Left end of a microscope's coarse focus shaft: a hub has to carry the knob and bring it to a halt at a height that the user has set. Distances are outward from the end of the fixed bearing sleeve (16 mm outside, 8.5 mm bore).
- Shaft: 4.7 mm, knurled, ends at 12.5 mm. The left knob's 340 N mm passes through it.
- A spring at the other end pulls the hub against the sleeve with 50 N.
- Knob: seats at 7 mm, three M2.5 screws on 11 mm radius at -42, 30 and 102 degrees, skirt 47.5 mm inside.
- Stop ring: its 3 mm pin, on 17 mm radius, reaches out to 1.5 mm. A matching 3 mm dowel in the hub must meet it.
- Torsion spring round the axis, 23.4 mm inside, ends at 1.8 mm; its 0.6 mm leg, on 12 mm radius, goes on to 4.5 mm. With the pins touching, the leg stands 65 degrees anticlockwise of the dowel, seen from outside.
- 3,000 a year.

The hub is turned from brass: a flange for the knob with a boss on either side.

The inner boss, 16 mm across and 3 mm long, runs on the sleeve's end. There it adds 50 x 0.15 x 6.1 = 46 N mm to the focus brake. Its length holds the flange clear of the stop ring's pin and of the coil.

The flange is 4 mm thick and 47.3 mm across, which centres the knob's skirt with 0.1 mm a side. The three M2.5 threads go right through it. A 2.98 mm reamed hole on 17 mm radius grips the dowel, which takes 340 / 17 = 20 N when the pins meet. A 0.8 mm hole takes the spring's leg.

The outer boss, 14 mm across, lengthens the bore from 7 to 12.5 mm. The bore is 4.67 mm, pressed on the knurl, and has to pass 340 / 2.35 = 145 N at the shaft's surface.

The part in FreeCAD (millimetres):

```python
"""Stop hub. z runs outward; the end of the bearing sleeve is at z = 13.5."""

import FreeCAD as App
import Part
from FreeCAD import Vector
from math import cos, radians, sin

PRESS = 0.03  # metal in metal
PIN_PRESS = 0.02  # dowel in a reamed hole
DOWN = Vector(0, 0, -1)
SLEEVE_D = 16
SLEEVE_END = 13.5
COARSE_END_D = 4.7
HUB_BACK = 16.5
HUB_FACE = 20.5
HUB_D = 47.3
KNOB_SCREW_R = 11
KNOB_SCREW_ANGLES = (-42, 30, 102)
STOP_R = 17
STOP_COIL_R = 12
BOSS_D = 14
BOSS_END = 26
EDGE = 0.3


def polar(r, angle, z=0):
    return Vector(r * cos(radians(angle)), r * sin(radians(angle)), z)


def hole(at, d, depth):
    """A cutter that starts 1 mm above the face and goes down to the depth."""
    return Part.makeCylinder(d / 2, depth + 1, at - DOWN, DOWN)


STOP_SPRING = App.Rotation(Vector(0, 0, 1), 250)
STOP_TIP = STOP_SPRING.multVec(Vector(STOP_COIL_R, -1, HUB_FACE))

KNOB_TAPS = [hole(polar(KNOB_SCREW_R, a, HUB_FACE), 2.5, 5) for a in KNOB_SCREW_ANGLES]
STOP_HUB_HOLES = KNOB_TAPS + [
    hole(polar(STOP_R, 180, HUB_FACE), 3 - PIN_PRESS, 5),
    hole(STOP_TIP, 0.8, 5),
]

# Half section as (r, z), with the square outer corners broken
bore_r = (COARSE_END_D - PRESS) / 2
sleeve_r = SLEEVE_D / 2
hub_r = HUB_D / 2
boss_r = BOSS_D / 2
section = [
    (bore_r + EDGE, SLEEVE_END),
    (sleeve_r - EDGE, SLEEVE_END),
    (sleeve_r, SLEEVE_END + EDGE),
    (sleeve_r, HUB_BACK),
    (hub_r - EDGE, HUB_BACK),
    (hub_r, HUB_BACK + EDGE),
    (hub_r, HUB_FACE - EDGE),
    (hub_r - EDGE, HUB_FACE),
    (boss_r, HUB_FACE),
    (boss_r, BOSS_END - EDGE),
    (boss_r - EDGE, BOSS_END),
    (bore_r + EDGE, BOSS_END),
    (bore_r, BOSS_END - EDGE),
    (bore_r, SLEEVE_END + EDGE),
]
points = [Vector(r, 0, z) for r, z in section]
profile = Part.Face(Part.makePolygon(points + points[:1]))
hub = profile.revolve(Vector(0, 0, 0), Vector(0, 0, 1), 360)
hub = hub.cut(STOP_HUB_HOLES)

result = hub
Part.show(result)
```
